Design the tilting beam that carries two sliding contacts in each pole of a current collector. Pole pitch: 14 mm. Heights are from the pivot.

- Pivot: a fixed 3 mm cross pin between ears of 5 mm radius. The floor between them, 6.4 mm wide at height -3.4, must stop the tilt at 6° each way.
- Holders: 5.8 x 11 mm pegs, 18.3 mm in front of the pivot and 28.3 mm behind, seating at height 10. Each has a cross key 3.5 mm wide, 2.2 mm deep. A latch 3.6 mm wide, 3.9 to 5.2 mm inward of the peg's centre, hooks inward at height 0.
- A 3.2 mm jumper sags between them to about height 7.
- Length available: 57.2 mm, centred between the pegs.
- Knocks: 20 N on a contact, lengthwise or sideways, at height 34.3.
- 400 V, 50 A, indoors, 0 to 50 °C.
- 30,000 a year.

The beam must hold two live contacts, insulate them from the pivot and stop its own tilt. At 30,000 a year I mould it in PA6-GF30: the glass stiffens it against the knocks, and the V0 grade suits a place beside live contacts.

A hub reaches 3 mm below the pivot axis, 0.4 mm above the floor between the ears. Its lower corners are 3.9 mm out, so they land at about atan(0.4 / 3.9) = 6°. Side recesses clear the tops of the ears by 0.8 mm.

A knock puts 20 x 24.3 = 486 N·mm into a holder's seat, so the 6 mm peg bores run the full height. The 9 mm width leaves at least 1.3 mm of wall beside them. Keyways pass the latches, which hook under the beam. The notches are 0.5 mm deeper than the keys, so the holders seat on the top face.

The trough takes the jumper and cores out the thick middle.

The model, in FreeCAD:

```python
"""Rocker."""

from math import cos, radians, sin, sqrt, tan

import FreeCAD as App
import Part
from FreeCAD import Vector

DRAFT = 1  # degrees, on moulded walls; bearing bores have none
PLAY, END_PLAY = 0.2, 0.3  # running fits of mouldings; room where two moulded sizes add up
NOTCH_W = 4.5
NOTCH_H = 2.7
ROLL_PIN_D = 3
HEAD_X = 5  # the shoes' middle lies behind the pin, which offsets their drag when the arms trail
ROCKER_L, ROCKER_W, ROCKER_H, ROCKER_WALL = 56.6, 9, 10, 1.5
HUB_L, HUB_W, HUB_H, RECESS_L, RECESS_H, RELIEF_H = 8, 6, 3, 16.6, 5.8, 2
SEAT_X, TROUGH_L = 23.3, 33
PEG_D = 5.8
LATCH_T = 1.3
LATCH_W = 3.6
LATCH_GAP = 1
SLANT = tan(radians(DRAFT))
LATCH_X = SEAT_X - PEG_D / 2 - LATCH_GAP - LATCH_T


def polygon(points, z):
    corners = [Vector(x, y, z) for x, y in points]
    return Part.makePolygon(corners + corners[:1])


def tapered_box(length, width, height, x=0, y=0, z=0):
    """Box centred on x, y that starts at z and narrows along its height, up or down."""
    wires = []
    for h in (0, height):
        dx = length / 2 - abs(h) * SLANT
        dy = width / 2 - abs(h) * SLANT
        wires.append(polygon([(x - dx, y - dy), (x + dx, y - dy), (x + dx, y + dy), (x - dx, y + dy)], z + h))
    return Part.makeLoft(wires, True, True)


def body_outline(z):
    inset = z * SLANT
    r = 2 - inset
    dx, dy = ROCKER_L / 2 - inset - r, ROCKER_W / 2 - inset - r
    arcs = []
    for sx, sy, start in ((1, 1, 0), (-1, 1, 90), (-1, -1, 180), (1, -1, 270)):
        arcs.append([
            Vector(HEAD_X + sx * dx + r * cos(radians(a)), sy * dy + r * sin(radians(a)), z)
            for a in (start, start + 45, start + 90)
        ])
    edges = []
    for arc, following in zip(arcs, arcs[1:] + arcs[:1]):
        edges.append(Part.Arc(*arc).toShape())
        edges.append(Part.LineSegment(arc[2], following[0]).toShape())
    return Part.Wire(edges)


def deep_outline(depth):
    inset = depth * SLANT
    x1, x2 = HEAD_X - TROUGH_L / 2 + inset, HEAD_X + TROUGH_L / 2 - inset
    waist_x = RECESS_L / 2 + ROCKER_WALL + inset
    y = ROCKER_W / 2 - ROCKER_WALL - inset
    waist_y = HUB_W / 2 - 1 - inset
    return polygon([
        (x1, -y), (-waist_x, -y), (-waist_x, -waist_y), (waist_x, -waist_y), (waist_x, -y), (x2, -y),
        (x2, y), (waist_x, y), (waist_x, waist_y), (-waist_x, waist_y), (-waist_x, y), (x1, y),
    ], ROCKER_H - depth)


def bore_outline(z):
    growth = z * tan(radians(DRAFT / 2))
    x = HEAD_X + SEAT_X
    r = (PEG_D + PLAY) / 2 + growth
    y = LATCH_W / 2 + PLAY + growth
    neck_x = x - sqrt(r**2 - y**2)
    end_x = HEAD_X + LATCH_X - PLAY - growth
    p1, p2 = Vector(neck_x, -y, z), Vector(neck_x, y, z)
    p3, p4 = Vector(end_x, y, z), Vector(end_x, -y, z)
    return Part.Wire([
        Part.Arc(p1, Vector(x + r, 0, z), p2).toShape(),
        Part.LineSegment(p2, p3).toShape(),
        Part.LineSegment(p3, p4).toShape(),
        Part.LineSegment(p4, p1).toShape(),
    ])


rocker = Part.makeLoft([body_outline(0), body_outline(ROCKER_H)], True, True)

# room for the yoke's ears
recesses = [tapered_box(RECESS_L, ROCKER_W, RECESS_H, y=side * (HUB_W + ROCKER_W) / 2) for side in (-1, 1)]
rocker = rocker.cut(recesses).removeSplitter()
rocker = rocker.cut(tapered_box(RECESS_L, 2 * ROCKER_W, RELIEF_H)).removeSplitter()

hub = tapered_box(HUB_L, HUB_W + 2 * RELIEF_H * SLANT, -RELIEF_H - HUB_H, z=RELIEF_H)
rocker = rocker.fuse(hub).removeSplitter()

# trough for the jumper
trough = tapered_box(
    TROUGH_L, ROCKER_W - 2 * ROCKER_WALL, RECESS_H + ROCKER_WALL - ROCKER_H, x=HEAD_X, z=ROCKER_H
)
rocker = rocker.cut(trough).removeSplitter()

# its deep part, waisted between the ears
deep = Part.makeLoft([deep_outline(0), deep_outline(ROCKER_H - RELIEF_H - ROCKER_WALL)], True, True)
rocker = rocker.cut(deep).removeSplitter()

notches = [
    tapered_box(NOTCH_W, 2 * ROCKER_W, -NOTCH_H, x=HEAD_X + side * SEAT_X, z=ROCKER_H) for side in (-1, 1)
]
rocker = rocker.cut(notches).removeSplitter()

# bores for the holders' pegs, with keyways for their latches
bore = Part.makeLoft([bore_outline(0), bore_outline(ROCKER_H)], True, True)
rocker = rocker.cut([bore, bore.rotated(Vector(HEAD_X, 0, 0), Vector(0, 0, 1), 180)]).removeSplitter()

pin_hole = Part.makeCylinder(
    (ROLL_PIN_D + END_PLAY) / 2, 2 * ROCKER_W, Vector(0, -ROCKER_W, 0), Vector(0, 1, 0)
)
rocker = rocker.cut(pin_hole).removeSplitter()

result = rocker
Part.show(result)
```
